Cover a robot's wrist against knocks and splashes, and carry its camera. Datum: pitch axis (x) at the arm's middle; y rearward, z up, mm.

Inside are two drives: one along x from −22 to 99, 86 across up to x 45 and 73 beyond; one upright at y −88 from z −64 to 57, 86 across up to z 3 and 73 above. Their reducers, up to 84 across, reach 20 further, to x −42 and z −84. The housing offers M4 threads at the back (x −6 and 16, y 43) and on top (x 5, z 43). At the left (−x) a 58 hub on the pitch axis joins the forearm, which swings past at x −48.5; below, from z −85 down, the gripper turns.

The camera, 68 × 50 × 22 and 110 g, looks forward: back at y −128, centre x 39.5, z 53, M4 screws at (−27, 18) and (27, −18) from there, the lead's socket at (10, −8). A lamp housing hangs from z −8 on two M4 at x 88, y −104 and −72. Both leads have 7 mm plugs.

The cover must lift off upward. 60 a year.

The shape follows two crossed drives and changes level several times. Printing it in PA12 powder makes it in one piece without a mould, which suits 60 a year. Walls are 2.5 mm, the hood's sides 3.5 mm, painted white.

To lift off upward it is open below the two drives, and the left wall has a slot 62 mm wide that runs down from the pitch axis and clears the 58 mm hub by 2 mm each side. A round cut of 43.5 mm radius clears the upright drive.

The top lies at z 73, and at 65 to the right of x 27, so there is room for leads above the upright drive's end at 57. Hollow posts take the three M4 screws down to the housing, so the thin skin is not bent when they are tightened.

The camera sits in a hood that stands 3 mm beyond its front and shields the glass. Camera and lamp screw into heat-set M4 inserts in 10 mm bosses, since threads cut in nylon wear out. Their leads pass 10 mm holes, plugs and all.

The part in CadQuery (millimetres):

```python
"""Wrist cover."""

import cadquery as cq

CLEARANCE = {3: 3.4, 4: 4.5, 5: 5.5, 6: 6.6, 8: 9}
BUTTON_HEAD = {3: 5.7, 4: 7.6, 5: 9.5, 6: 10.5, 8: 14}
SHELL = 2.5  # wall of the printed covers
WRIST_OFFSET = 88
WRIST_R = 43
WRIST_X, WRIST_FRONT, WRIST_BACK, WRIST_TOP, WRIST_CHIN = (-46, 27, 114), -146, 48, 73, -83
WRIST_SHELF, WRIST_BACK_SCREWS_X, WRIST_TOP_SCREW_X = -8, (-6, 16), 5
WRIST_CAMERA_SOCKET, LAMP_LEAD_Y, PLUG_HOLE = (10, -8), -92, 10
WRIST_CAMERA = (68, 50, 22)
WRIST_CAMERA_AT = (39.5, -128, 53)
LAMP_SCREWS = [(88, -104), (88, -72)]
LAMP_AT = (72, -131, -62)
SMALL_OUT_D = 54


def d_outline(radius, length, plane):
    return (
        cq.Workplane(plane)
        .moveTo(length, -radius)
        .lineTo(0, -radius)
        .threePointArc((-radius, 0), (0, radius))
        .lineTo(length, radius)
        .close()
    )


def screw_towers(body, seat, points, size, height, web=3):
    """Hollow posts that take a cover's screws down to the face that it sits on."""
    towers = seat.pushPoints(points).circle(BUTTON_HEAD[size] / 2 + 3).extrude(height)
    screws = seat.pushPoints(points).circle(CLEARANCE[size] / 2).extrude(height)
    heads = (
        seat.workplane(offset=web)
        .pushPoints(points)
        .circle((BUTTON_HEAD[size] + 1.5) / 2)
        .extrude(height + 30 - web)
    )
    return body.union(towers).cut(screws).cut(heads)


WRIST_CAMERA_SEAT = cq.Workplane("XZ", origin=WRIST_CAMERA_AT)
WRIST_CAMERA_SCREWS = [(-27, 18), (27, -18)]


def wrist_shape(inset, below):
    """The cover's body, or with an inset the room in it."""
    left, middle, right = WRIST_X
    front, back, top = WRIST_FRONT + inset, WRIST_BACK - inset, WRIST_TOP - inset
    crown = [(back, -40 - below), (back, 45 - inset / 2), (22 - inset / 2, top), (front + 6, top), (front, top - 6)]
    chin = [(front, -51), (front + 11 + below / 3, WRIST_CHIN - below), (-62, WRIST_CHIN - below), (-46, -40 - below)]
    shelf = WRIST_SHELF + inset
    side = [
        *[(y, min(z, top - 8)) for y, z in crown[:3]],
        (front + 6, top - 8),
        (front, top - 14),
        (front, shelf),
        (-48 + inset, shelf),
        (-48 + inset, -40 - below),
    ]
    corner = [(left - 1, front - 1), (left + inset + 13, front - 1), (left - 1, front + 22 + inset)]
    return (
        cq.Workplane("YZ", origin=(left + inset, 0, 0))
        .polyline(crown + chin)
        .close()
        .extrude(middle - left - 2 * inset)
        .union(cq.Workplane("YZ", origin=(middle - inset, 0, 0)).polyline(side).close().extrude(right - middle))
        .cut(cq.Workplane("XY", origin=(0, 0, -100)).polyline(corner).close().extrude(200))
    )


def roll_clearance(top):
    plane = cq.Plane((0, -WRIST_OFFSET, -100), (0, 1, 0), (0, 0, 1))
    return d_outline(WRIST_R + 0.5, WRIST_OFFSET / 2 + 1, plane).extrude(100 + top)


def insert_bosses(body, seat, points):
    """Behind a face, for heat-set inserts M4."""
    bosses = seat.pushPoints(points).circle(5).extrude(-9)
    return body.union(bosses).cut(seat.pushPoints(points).circle(2.5).extrude(-9))


wide, high, deep = WRIST_CAMERA

cover = wrist_shape(0, 0).cut(wrist_shape(SHELL, 5)).cut(roll_clearance(0))

hood = (
    WRIST_CAMERA_SEAT.workplane(offset=-SHELL)
    .rect(wide + 8, high + 8)
    .extrude(deep + SHELL + 3)
    .edges("|Y")
    .fillet(4)
)
camera_room = WRIST_CAMERA_SEAT.rect(wide + 1, high + 1).extrude(deep + 3).edges("|Y").fillet(2)
cover = cover.union(hood).cut(camera_room)

cover = insert_bosses(cover, WRIST_CAMERA_SEAT, WRIST_CAMERA_SCREWS)
lamp_seat = cq.Workplane(cq.Plane((0, 0, WRIST_SHELF), (0, 1, 0), (0, 0, -1)))
cover = insert_bosses(cover, lamp_seat, [(y, x) for x, y in LAMP_SCREWS])
cover = cover.cut(WRIST_CAMERA_SEAT.pushPoints([WRIST_CAMERA_SOCKET]).circle(PLUG_HOLE / 2).extrude(-SHELL))

# slot for the pitch hub
hub_plane = cq.Plane((WRIST_X[0] - 1, 0, 0), (0, 0, -1), (1, 0, 0))
cover = cover.cut(d_outline(SMALL_OUT_D / 2 + 4, 100, hub_plane).extrude(SHELL + 2))

back_seat = cq.Workplane(cq.Plane((0, WRIST_R, 0), (0, 0, 1), (0, 1, 0)))
cover = screw_towers(cover, back_seat, [(0, x) for x in WRIST_BACK_SCREWS_X], 4, WRIST_BACK - WRIST_R)
top_seat = cq.Workplane("XY", origin=(0, 0, WRIST_R))
cover = screw_towers(cover, top_seat, [(WRIST_TOP_SCREW_X, 0)], 4, WRIST_TOP - WRIST_R)

cover = cover.cut(
    cq.Workplane("XY", origin=(LAMP_AT[0], LAMP_LEAD_Y, WRIST_SHELF)).circle(PLUG_HOLE / 2).extrude(SHELL)
)

result = cover
```
